- Joins a gearmotor's shaft to a universal joint with a larger bore.
- All positions run from the gearbox face, x = 0. The shaft is 4 mm across, less 0.03 mm for a slip fit, and ends at x = 12.5; its last 8 mm have a flat, 1.5 mm from the axis. A fixed boss ends at x = 2.5.
- The joint's hub starts at x = 16: bore 5 mm, 7.5 mm deep, with an M3 set screw 3.6 mm in.
- Torque up to 340 N mm both ways, at 33 rpm.
- The motor is slid into this piece last, and must come out again.
- Fingers and leads come near, so nothing may stick out as it turns.
- One needed a year.

Shaft and joint differ by only 1 mm in diameter, so a bush between them would have a 0.5 mm wall. I put the two fits one behind the other: a 9 mm body bored for the shaft, then a solid 5 mm spigot for the joint. It is turned from both ends in stainless 303.

The body is 11.5 mm long and starts at x = 4.5, 2 mm clear of the boss. Its 4 mm bore is 9 mm deep and takes 8 mm of shaft, with 1 mm to spare at the end. The drill point stops 1.3 mm short of the spigot's shoulder.

An M3 set screw 4 mm from the open end bears on the shaft's flat. A 3 mm long screw ends 4.5 mm from the axis, level with the top of the round body, but beside the hole the body falls away to 4.24 mm and leaves the screw's rim up to 0.26 mm proud. Fit a 2.5 mm long one: it ends 4 mm from the axis, so nothing sticks out as it turns.

The spigot is 7 mm long, 0.03 mm under 5 mm, with a milled flat for the joint's set screw.

CAD program (CadQuery, mm):

```python
"""Shaft sleeve. Takes the 4 mm D shaft at z = 0, and ends in a 5 mm spigot with a flat.

z runs along the shaft, away from the motor; z = 0 is the open end, 4.5 mm from the gearbox face (x = 4.5 in the brief)."""

import cadquery as cq

EDGE = 0.3  # chamfer on small turned pieces
SLIP = 0.03  # play of a slip fit, off the shaft
DRILL_POINT = 0.3  # height of a 118 degree point, per diameter
OUTPUT_D = 4
FLAT = 0.5  # depth of the flats under set screws
SLEEVE_D = 9
SLEEVE_L = 11.5
SLEEVE_BORE_L = 9
SLEEVE_SCREW = 4
HUB_THREAD = 3
STUB_D = 5
SPIGOT_L = 7
FLAT_L = 6.5
ON_FLAT = STUB_D / 2 - FLAT  # where a set screw bears

body, spigot, bore, end = SLEEVE_D / 2, (STUB_D - SLIP) / 2, OUTPUT_D / 2, SLEEVE_L + SPIGOT_L
sleeve = (
    cq.Workplane("XZ")
    .polyline([(bore + EDGE, 0), (body - EDGE, 0), (body, EDGE), (body, SLEEVE_L - EDGE), (body - EDGE, SLEEVE_L),
               (spigot, SLEEVE_L), (spigot, end - EDGE), (spigot - EDGE, end), (0, end),
               (0, SLEEVE_BORE_L + DRILL_POINT * OUTPUT_D), (bore, SLEEVE_BORE_L), (bore, EDGE)])
    .close()
    .revolve(360, (0, 0, 0), (0, 1, 0))
)
flat = cq.Workplane("XY", origin=(ON_FLAT, 0, end - FLAT_L)).box(FLAT, STUB_D, FLAT_L, centered=(False, True, False))
screw = cq.Workplane("YZ", origin=(0, 0, SLEEVE_SCREW)).circle(HUB_THREAD / 2).extrude(SLEEVE_D)

result = sleeve.cut(flat).cut(screw)
```
